The base plate of a 175 g (with its shell) indoor radio-controlled car must stand 2 mm clear of the ground at rest; 100 are needed a year. With x rearward from the front axle, y rightward and z up from the ground, these stand on it at z 6: a tub (inside x 17.2 to 74, y ±20.9, wall underside z 4.5) with M2 threads at (43.2,±17.9) and (70.8,±17.9), a bulkhead with M2 screws at (12,±12) and 2.5 mm pegs at (16.6,±11), and a springy plate, free to bend behind x 68, with M1.6 screws at (65,±3.6) and pegs at (65,±7.3). It also holds a 0.18 N m servo (ear fronts x 23.6, screws y −10.1 and 17.7, z 15.5, underside z 9.4), sockets 9 x 6.8 at (45.5,26.3) and 8 x 4 at (70,−13.2), a steering bar sliding on z 4.5 (its fork reaches back to x 10.8; the tip of the servo's horn, which moves it, reaches x 14.2 and down to z 5.2; both keep within y ±9.55, even when a knock drives the bar to its stop), and stops two arms 1.3° below level (pivots y ±3.2, z 10; undersides z 4.5).

Tub, bulkhead, servo and springy plate all bolt to this piece, so it should be stiff and flat. I print it in PLA on its underside, which needs no mould.

The underside lies at z 2.5, giving a 3.5 mm plate under the tub. Ahead of the bulkhead's screws only a 2 mm tongue remains, so that the steering bar can slide at z 4.5. A shallow step in the tongue meets each arm's underside at 1.3° of droop.

Two posts rise in front of the servo's ears, so the servo comes out rearward, and a saddle carries its case. Behind x 68 the top is cut down by 1.5 mm over a 21 mm width, leaving the springy plate room to bend.

The battery socket stands on a shelf that thins to pass under the tub's wall. Low lips take the push of both plugs and the pull of the battery's. The M2 heads sink 2 mm, flush with the underside, so nothing catches on the ground. Tapered holes take the pegs without play.

The model, in FreeCAD:

```python
"""Floor."""

from math import cos, radians, tan

import FreeCAD as App
import Part
from FreeCAD import Vector

SLIDE_GAP = 0.25  # a side, between printed faces that slide or slip in
PILOT_GAP = 0.15  # a side, between printed faces that locate a piece
END_GAP = 0.2  # end play of a pivot
M2_CLEAR = 2.2
M2_SINK = 4.3
M16_PILOT = 1.35
SERVO_PILOT = 1.6
PEG_ROOT, PEG_TIP, PEG_H = 2.5, 2, 1.8  # tapered pegs, which the screws beside them draw home without play
FLOOR_Z, FLOOR_LOW, FLOOR_TOP = 2.5, 4.5, 6
FLOOR_NOSE_X, FLOOR_NECK_X, TONGUE_W = -2, 9.7, 27
TUB_FRONT, TUB_REAR, TUB_W = 15.6, 75.6, 45
TUB_Z = 4.5
WALL = 1.6
TUB_FRONT_R = 5.5
TUB_REAR_R = 1.5
TUB_SCREWS = [(x, side * y) for x, y in ((43.2, 17.9), (70.8, 17.9)) for side in (-1, 1)]
NOSE_W = 22
NOSE_WALL = 1.4
COLUMN_X = 12
COLUMN_Y = 12
COLUMN_R = 2.8
HOOK_NECK_Y = 12.4
HOOK_PEG_X = 16.6  # two pegs square the bulkhead on the floor
PIVOT_Y = 3.2
PIVOT_Z = 10
ARM_REAR = 3
DROOP = 1.3
SERVO_X, SERVO_Y, SERVO_Z = 26.1, -1.5, 15.5  # rear face of the ears; output axis
SERVO_L = 22.8
SERVO_W = 12.2
SERVO_AXIS = 6.1
SERVO_EAR_T = 2.5
SERVO_HOLES = 27.8
SERVO_MID = SERVO_AXIS - SERVO_L / 2
SERVO_SCREW_YS = [SERVO_Y - SERVO_MID + side * SERVO_HOLES / 2 for side in (-1, 1)]
SERVO_POST_L, SERVO_POST_W, SERVO_SADDLE_END = 4.6, 4.4, 36  # the posts stand before the ears, so that the servo is unscrewed and drawn out rearward
POWER_SOCKET = (6.8, 9, 4.2)
POWER_X = 45.5
POWER_Y = 26.3
MOTOR_SOCKET = (5.9, 8, 4)
MOTOR_SOCKET_X = 70
MOTOR_SOCKET_Y = -13.2
SOCKET_LIP = (1.2, 0.6)
FLEX_W = 19
FLEX_ROOT = 68
FLEX_SCREW_X = 65
FLEX_SCREW_Y = 3.6
FLEX_PEG_Y = 7.3  # two pegs square the springy plate to the floor
SIDES = (-1, 1)


def block(xs, ys, zs):
    """A box between two values on each axis."""
    return Part.makeBox(*(b - a for a, b in (xs, ys, zs)), Vector(xs[0], ys[0], zs[0]))


def about(middle, size):
    return middle - size / 2, middle + size / 2


def rounded(shape, x, radius):
    """Round the upright edges at x."""
    edges = [
        e for e in shape.Edges
        if all(abs(v.X - x) < 1e-5 for v in e.Vertexes)
        and abs(e.Vertexes[0].Z - e.Vertexes[-1].Z) > 1e-5
    ]
    return shape.makeFillet(radius, edges)


def peg_hole(place):
    down = Vector(0, 0, -1)
    cone = Part.makeCone(PEG_ROOT / 2, PEG_TIP / 2, PEG_H, place, down)
    return cone.fuse(Part.makeCylinder(PEG_TIP / 2, 0.5, place + down * PEG_H, down))


COLUMNS = [(COLUMN_X, side * COLUMN_Y) for side in SIDES]
NECK_W = 2 * (COLUMN_Y + COLUMN_R) + 2  # of the floor, under the columns
NOSE_INSIDE = NOSE_W / 2 - NOSE_WALL
HOOK_PEGS = [Vector(HOOK_PEG_X, side * (NOSE_INSIDE + HOOK_NECK_Y) / 2, FLOOR_TOP) for side in SIDES]
LUG_REAR = ARM_REAR + END_GAP


def arm_height(y, z, angle):
    """Height at y, with the arm raised by angle, of its face that lies level at z at ride height."""
    return PIVOT_Z + (z - PIVOT_Z) / cos(radians(angle)) + (y - PIVOT_Y) * tan(radians(angle))


inside, post_front = WALL + SLIDE_GAP, SERVO_X - SERVO_EAR_T - SERVO_POST_L
lip, lip_h = SOCKET_LIP

floor = block((TUB_FRONT + inside, TUB_REAR - inside), about(0, TUB_W - 2 * inside), (FLOOR_Z, FLOOR_TOP))
floor = rounded(floor, TUB_FRONT + inside, TUB_FRONT_R - inside)
floor = rounded(floor, TUB_REAR - inside, max(TUB_REAR_R - inside, 0.6))
neck = block((FLOOR_NECK_X, TUB_FRONT + TUB_FRONT_R), about(0, NECK_W), (FLOOR_Z, FLOOR_TOP))
neck = rounded(neck, FLOOR_NECK_X, 1.5)
tongue = block((FLOOR_NOSE_X, COLUMN_X), about(0, TONGUE_W), (FLOOR_Z, FLOOR_LOW))  # tongue under the bar and the arms
tongue = rounded(tongue, FLOOR_NOSE_X, 1.5)
floor = floor.fuse(neck).fuse(tongue).removeSplitter()
floor = floor.cut([
    block((FLOOR_NOSE_X, LUG_REAR), about(0, TONGUE_W), (arm_height(TONGUE_W / 2, FLOOR_LOW, -DROOP), FLOOR_LOW)),  # droop stop
    block((0, TUB_FRONT), (-NOSE_INSIDE, NOSE_INSIDE), (FLOOR_LOW, FLOOR_TOP)),  # room for fork and horn
    block((FLEX_ROOT, TUB_REAR), about(0, FLEX_W + 2), (FLOOR_LOW, FLOOR_TOP)),  # the plate flexes here
])

# servo posts
for y in SERVO_SCREW_YS:
    floor = floor.fuse(block((post_front, post_front + SERVO_POST_L), about(y, SERVO_POST_W), (FLOOR_TOP, SERVO_Z + SERVO_POST_W / 2 + 1)))
floor = floor.fuse(block((post_front, SERVO_SADDLE_END), SERVO_SCREW_YS, (FLOOR_TOP, SERVO_Z - SERVO_W / 2)))  # saddle
floor = floor.removeSplitter()
for y in SERVO_SCREW_YS:
    floor = floor.cut(Part.makeCylinder(SERVO_PILOT / 2, SERVO_POST_L, Vector(post_front, y, SERVO_Z), Vector(1, 0, 0)))

socket_w, socket_l, _ = POWER_SOCKET  # shelf of the battery socket, which passes under the tub's wall
shelf, (socket_in, socket_out) = about(POWER_X, socket_l + 2 * (lip + PILOT_GAP)), about(POWER_Y, socket_w)
floor = floor.fuse(block(shelf, (TUB_W / 2 - inside, socket_out), (FLOOR_Z, TUB_Z - END_GAP)))
floor = floor.fuse(block(shelf, (socket_in, socket_out), (FLOOR_Z, FLOOR_TOP + lip_h)))
floor = floor.cut(block(about(POWER_X, socket_l + 2 * PILOT_GAP), (socket_in, socket_out), (FLOOR_TOP, FLOOR_TOP + lip_h)))
socket_front = MOTOR_SOCKET_X - MOTOR_SOCKET[1] / 2  # lip of the motor socket
floor = floor.fuse(block((socket_front - lip, socket_front), about(MOTOR_SOCKET_Y, MOTOR_SOCKET[2]), (FLOOR_TOP, FLOOR_TOP + lip_h)))
floor = floor.removeSplitter()

holes = []
for x, y in TUB_SCREWS + COLUMNS:
    holes.append(Part.makeCylinder(M2_CLEAR / 2, FLOOR_TOP - FLOOR_Z, Vector(x, y, FLOOR_Z)))
    holes.append(Part.makeCylinder(M2_SINK / 2, FLOOR_LOW - FLOOR_Z, Vector(x, y, FLOOR_Z)))
for side in SIDES:
    holes.append(Part.makeCylinder(M16_PILOT / 2, FLOOR_TOP - FLOOR_Z, Vector(FLEX_SCREW_X, side * FLEX_SCREW_Y, FLOOR_Z)))
for place in HOOK_PEGS + [Vector(FLEX_SCREW_X, side * FLEX_PEG_Y, FLOOR_TOP) for side in SIDES]:
    holes.append(peg_hole(place))
for hole in holes:
    floor = floor.cut(hole)

result = floor.removeSplitter()
Part.show(result)
```
